- This piece joins a display stand's post to the saddle that holds a mini quadcopter.
- Datum: centre of its top face, z up.
- Below: a tube, 11 mm outside, on the centre axis. Its end comes up to z = -1.6 mm.
- Above: the saddle, a hollow part with a 9.2 mm bore and a 12.4 mm ring that stands on the top face, centred on the same axis.
- Load: saddle and aircraft, about 0.5 N, plus careless handling in a shop.
- Room: the aircraft's four feet hang 8.4 mm above the top face, 45 mm out on the diagonals. Stay below 8 mm there, and within 110 mm across the diagonals.
- Looks: it should echo the aircraft's four arms and stay see-through.
- Quantity: 20,000 a year.

A plain disc would carry 0.5 N, but the stand should follow the aircraft's four arms. I therefore make a square plate, 60 mm over its corners, with four spars that reach 47 mm out on the diagonals. Clear PC keeps it unobtrusive and takes a knock better than acrylic.

It is injection moulded as a 1.6 mm skin with a rim 3.4 mm deep, open below. That is stiffer than a flat plate of the same weight. Under the plate, two 1 mm ribs per spar carry the line of the spar's side walls in toward the hub.

The hub's socket takes 10 mm of the tube, with 0.12 to 0.21 mm of adhesive gap all round. On top, a hollow spigot, 9 mm across and 4 mm high, centres the saddle with 0.1 mm all round. Each spar also has a cup and a small ring stud, at 5 and 1.8 mm high well under the aircraft's feet, and the plate has two slots.

The cups overhang the spars by 1.5 mm a side, so the steel under them has to draw downward. With the draft that they have elsewhere, the spars' outer walls would widen by 0.04 mm a side that way and scrape on it. Below each cup, over a length of 11 mm, those walls therefore step in by 0.05 mm and lean 3° the other way, which takes 0.2 mm off each side at the lower edge and leaves 1.4 mm of wall. For the walls alone 1° would do, but the flanks of that steel also slide against the mould's upper half, and 3° keeps them from galling.

The part in build123d (millimetres):

```python
"""Cradle. A square plate with four spars, each with a cup, a stud and two ribs that run in to the hub. Its origin is the middle of its top."""

import math
from build123d import *

DRAFT = 1
STAND_WALL = 1.6
POST_OD = 11
POST_PLAY = 0.12
CRADLE_T = 3.4
CRADLE_HALF = 30
SPAR_W, SPAR_L, CUP_AT, CUP_D, CUP_H, STUD_AT, STUD_D, STUD_H = 8, 47, 34, 11, 5, 43, 4.8, 1.8
SLOT_X, SLOT_Y, SLOT_L, SLOT_W = 3.4, -17.2, 4.6, 1.6
CUP_RELIEF, CUP_RELIEF_DRAFT = 0.2, 3  # off each side of a spar below its cup, at the lower edge
HUB_OD, SPIGOT_D, SPIGOT_H, SOCKET_DEPTH = 14.4, 9, 4, 10
CRADLE_RIB_T, CRADLE_RIB_AT, CRADLE_RIB_FROM, CRADLE_RIB_TO = 1, 3.2, 5.6, 21


def turned(*corners):
    """A solid of revolution about Z from corners (r, z), or (r, z, fillet radius)."""
    with BuildPart() as part:
        with BuildSketch(Plane.XZ) as section:
            Polygon(*[c[:2] for c in corners], align=None)
            for r, z, radius in (c for c in corners if len(c) == 3):
                fillet(section.vertices().sort_by_distance((r, z, 0))[0], radius)
        revolve(axis=Axis.Z)
    return part.part


def tapered(length, width, root, tip, radius=0, draft=DRAFT):
    """A drafted block about Z, length by width at its root and smaller at its tip."""
    with BuildPart() as block:
        with BuildSketch(Plane.XY.offset(root) if tip > root else Plane.XY.offset(root).reverse()):
            RectangleRounded(length, width, radius) if radius else Rectangle(length, width)
        extrude(amount=abs(tip - root), taper=draft)
    return block.part


CUP_FLOOR = -1.2
SOCKET_R = POST_OD / 2 + POST_PLAY


def cradle_plate(inset):
    side = CRADLE_HALF * math.sqrt(2)
    with BuildPart() as plate:
        for z in (-CRADLE_T, -inset):
            less = inset + (z + CRADLE_T) * math.tan(math.radians(DRAFT))
            with BuildSketch(Plane.XY.offset(z)):
                Rectangle(side - 2 * less, side - 2 * less, rotation=45)
                for angle in (45, 135):
                    Rectangle(2 * (SPAR_L - less), SPAR_W - 2 * less, rotation=angle)
        loft(ruled=True)
    return plate.part


def post_socket(floor, mouth):
    way = math.copysign(1, mouth - floor)
    return turned((SOCKET_R, floor), (HUB_OD / 2 + 0.15, floor), (HUB_OD / 2, mouth), (SOCKET_R + 0.5, mouth), (SOCKET_R + 0.09, mouth - 0.5 * way))


with BuildPart() as cradle:
    add(cradle_plate(0))
    add(cradle_plate(STAND_WALL), mode=Mode.SUBTRACT)
    # Below the cups the spars' sides lean inward, since the steel under the overhang draws downward
    with PolarLocations(CUP_AT, 4, start_angle=45):
        with GridLocations(0, SPAR_W + 2 - 2 * CUP_RELIEF, 1, 2):
            add(tapered(CUP_D, 2, -CRADLE_T, CUP_FLOOR, draft=CUP_RELIEF_DRAFT), mode=Mode.SUBTRACT)
    with PolarLocations((CRADLE_RIB_FROM + CRADLE_RIB_TO) / 2, 4, start_angle=45):
        with GridLocations(0, 2 * CRADLE_RIB_AT, 1, 2):
            add(tapered(CRADLE_RIB_TO - CRADLE_RIB_FROM, CRADLE_RIB_T, 0.2 - STAND_WALL, 0.2 - CRADLE_T))
    with PolarLocations(CUP_AT, 4, start_angle=45):
        r = CUP_D / 2
        add(turned((0, CUP_FLOOR), (r, CUP_FLOOR), (r - 0.12, CUP_H), (r - 1.3, CUP_H), (r - 1.4, 0), (0, 0)))
    with PolarLocations(STUD_AT, 4, start_angle=45):
        add(turned((STUD_D / 2 - 1.1, 0), (STUD_D / 2, 0), (STUD_D / 2 - 0.04, STUD_H), (STUD_D / 2 - 1.06, STUD_H)))
    with BuildSketch():
        with Locations((-SLOT_X, SLOT_Y), (SLOT_X, SLOT_Y)):
            Rectangle(SLOT_L, SLOT_W)
    extrude(amount=-STAND_WALL, mode=Mode.SUBTRACT)
    # Spigot for the saddle and socket for the post
    add(turned((SPIGOT_D / 2 - 1.5, 0), (SPIGOT_D / 2, 0), (SPIGOT_D / 2 - 0.04, SPIGOT_H - 0.4), (SPIGOT_D / 2 - 0.4, SPIGOT_H), (SPIGOT_D / 2 - 1.4, SPIGOT_H)))
    add(post_socket(-STAND_WALL, -STAND_WALL - SOCKET_DEPTH))

result = cradle.part
```
